- Draws together the tilting joint of a bench tool grinder's head when a hand lever is turned.
- Datum: the bolt's seat, a flat spot face 20 mm across on the iron tilt mount. Distances run forward from it.
- Tilt mount: 8 mm hole from 0 to 35 mm. The bolt must stay fast in it, as nobody can hold the head end while the lever is turned with 5 N m.
- Bracket: 8.2 mm hole, up to 73 mm. It stands still while mount and bolt tilt through 70 degrees.
- Collar: 8.2 mm bore, from 73 to 85 mm. It must turn with the bolt, through a key 2 x 2 x 8 mm at 73.5 to 81.5 mm.
- Lever: M8 hole, 15 mm deep, from 85 mm on.
- Pull when clamped: 3,100 N.
- 1,000 a year, in grinding dust.

The lever's thread sets the bolt at M8. Its stress area is 36.6 mm², so 3,100 N gives 85 N/mm², which C45 carries without heat treatment. The bolt is turned from bar against the tailstock, as it is slender, and blackened.

The first 20 mm under the head are 8.02 mm across and knurled, and are pressed into the 8 mm hole. That keeps the bolt from turning with the lever, so the head is a plain disc, 14 mm across and 6 mm thick, without flats. A small undercut lets it seat flat. Beyond the seat the shank is 8 mm and turns freely in the bracket.

The shank is 96 mm long. That puts 11 mm of thread in the lever and leaves 4 mm of its hole free for tightening. The thread is 14 mm long and starts 3 mm inside the collar, so the lever never runs out of it.

The key's seat is 1.2 mm deep, which leaves 0.8 mm of key standing out to drive the collar.

The model, in OpenSCAD:

```openscad
// Tilt bolt. The head bears on z = 0; the seat under it is knurled.

$fn = 96;

LIGHT_PRESS = 0.02;
SMALL_CENTRE_D = 2;
UNDERCUT_W = 1.5;
UNDERCUT_DEPTH = 0.3;
TILT_BOSS_Y = -51;
TILT_BOLT_L = 96;
TILT_KEY = 2;
TILT_KEY_L = 8;
TILT_KEY_Y = 26.5;
TILT_KEY_SEAT = 1.2;

HEAD_D = 14;
HEAD_H = 6;
HEAD_EDGE = 0.8;
SHAFT_D = 8;
SHAFT_EDGE = 1;
SEAT_L = 20;

eps = 0.01;


// The bolt without its key seat, revolved from its outline (radius, z).
module turned_bolt() {
    head_r = HEAD_D / 2;
    shaft_r = SHAFT_D / 2;
    seat_r = (SHAFT_D + LIGHT_PRESS) / 2;
    centre_r = SMALL_CENTRE_D / 2;

    rotate_extrude()
        polygon([
            [0, -HEAD_H],
            [head_r - HEAD_EDGE, -HEAD_H],
            [head_r, -HEAD_H + HEAD_EDGE],
            [head_r, -HEAD_EDGE],
            [head_r - HEAD_EDGE, 0],
            // Room for the edge of what seats on the shoulder.
            [seat_r - UNDERCUT_DEPTH, 0],
            [seat_r - UNDERCUT_DEPTH, UNDERCUT_W],
            [seat_r, UNDERCUT_W],
            [seat_r, SEAT_L],
            [shaft_r, SEAT_L],
            [shaft_r, TILT_BOLT_L - SHAFT_EDGE],
            [shaft_r - SHAFT_EDGE, TILT_BOLT_L],
            // Centre hole
            [centre_r, TILT_BOLT_L],
            [0, TILT_BOLT_L - centre_r / tan(30)]
        ]);
}


// A round-ended slot along x, whose end centres are travel apart.
module slot(width, travel, depth) {
    linear_extrude(depth)
        hull()
            for (x = [-travel / 2, travel / 2])
                translate([x, 0]) circle(d = width);
}


difference() {
    turned_bolt();

    translate([SHAFT_D / 2 - TILT_KEY_SEAT, 0, TILT_KEY_Y - TILT_BOSS_Y])
        rotate([0, 90, 0])
            slot(TILT_KEY, TILT_KEY_L - TILT_KEY, TILT_KEY_SEAT + eps);
}
```
